- Guides one sliding eyepiece tube of a pair of opera glasses and clamps the rear bridge to the barrel.
- Measure z from the bridge's rear face, positive toward the eye.
- Bridge: 2.5 mm thick, hole Ø23.5. The barrel's pilot fills the hole from z = -2.5 to -1.2.
- Barrel: M22 x 0.5 female thread from z = -4.0 to -1.2.
- Sliding tube: Ø17.92, stroke 8 mm, diametral play 0.03 to 0.10 mm.
- A soft felt strip, 1 mm thick and 2 mm wide, is to bear on the tube, squeezed by about a tenth, to hold the focus.
- The moving bridge comes as near as z = 1.40, with the end play of the focus drive taken up.
- Tightened from the eye side with a flat key.
- Dry indoor use with some dust; 600 a year, two per product.

There is little depth here, so one turned piece of C360 brass does the clamping, the guiding and the holding of the felt.

Its Ø25.5 flange is 1.2 mm thick, which leaves 0.20 mm under the moving bridge. Below it a Ø23.48 pilot centres the collar in the bridge. It is only 0.8 mm long, so it stops 0.4 mm short of the barrel's pilot. After a relief, the M22 thread engages the barrel over 2.3 mm.

The Ø18 bore gives the tube 0.08 mm of play. It guides over just 3.2 mm, so a tube on its own could tilt by 0.08 / 3.2, or 1.4°; the bridge that joins the two tubes has to steady them.

At the inner end a Ø19.7 seat, 2 mm long, leaves 0.89 mm for the felt, a squeeze of 11%. The seat is open toward the barrel, so the strip is glued in; otherwise the tube would drag it out. A slot 1 mm wide and 0.6 mm deep across the flange takes the key.

The part in FreeCAD (millimetres):

```python
"""Collar."""

import FreeCAD as App
import Part
from FreeCAD import Vector

EDGE = 0.3  # chamfers
RELIEF = 0.7
RELIEF_W = 0.9
PILOT_PLAY, PILOT_L = 0.02, 0.8  # pilots in the bridges' bored holes line up lenses, guides and focus column
REAR_HOLE = 23.5
KEY_SLOT_W = 1
KEY_SLOT_H = 0.6
BEZEL_D = 35
TUBE_D = 18
COLLAR_D, COLLAR_T, COLLAR_THREAD, COLLAR_L = 25.5, 1.2, 22, 4.3
LINER_W = 2
LINER_SEAT_D = 19.7


def disc(d, start, end):
    cylinder = Part.makeCylinder(d / 2, end - start, Vector(0, 0, start))
    # seam on the y axis, where a slot removes it from the chamfers
    return cylinder.rotated(Vector(0, 0, 0), Vector(0, 0, 1), 90)


def edges_at(shape, z):
    """The edges that lie in the end face at z."""
    return [e for e in shape.Edges if all(abs(v.Z - z) < 1e-5 for v in e.Vertexes)]


def slot(z, width=KEY_SLOT_W, depth=KEY_SLOT_H):
    """A slot along y across the end face at z."""
    return Part.makeBox(width, BEZEL_D, 2 * depth, Vector(-width / 2, -BEZEL_D / 2, z - depth))


def spigot(hole_d, thread, length):
    """Down from z = 0: the pilot for a bridge's hole, a relief and a fine thread."""
    body = disc(hole_d - PILOT_PLAY, -PILOT_L, 0).multiFuse([
        disc(thread - RELIEF, -length, 0),
        disc(thread, -length, -PILOT_L - RELIEF_W),
    ]).removeSplitter()
    return body.makeChamfer(EDGE, edges_at(body, -length))


collar = disc(COLLAR_D, 0, COLLAR_T)
collar = collar.fuse(spigot(REAR_HOLE, COLLAR_THREAD, COLLAR_L)).removeSplitter()
collar = collar.cut(disc(TUBE_D, -COLLAR_L, COLLAR_T))
collar = collar.makeChamfer(EDGE, edges_at(collar, COLLAR_T))
collar = collar.cut(disc(LINER_SEAT_D, -COLLAR_L, LINER_W - COLLAR_L))
collar = collar.cut(slot(COLLAR_T))

result = collar
Part.show(result)
```
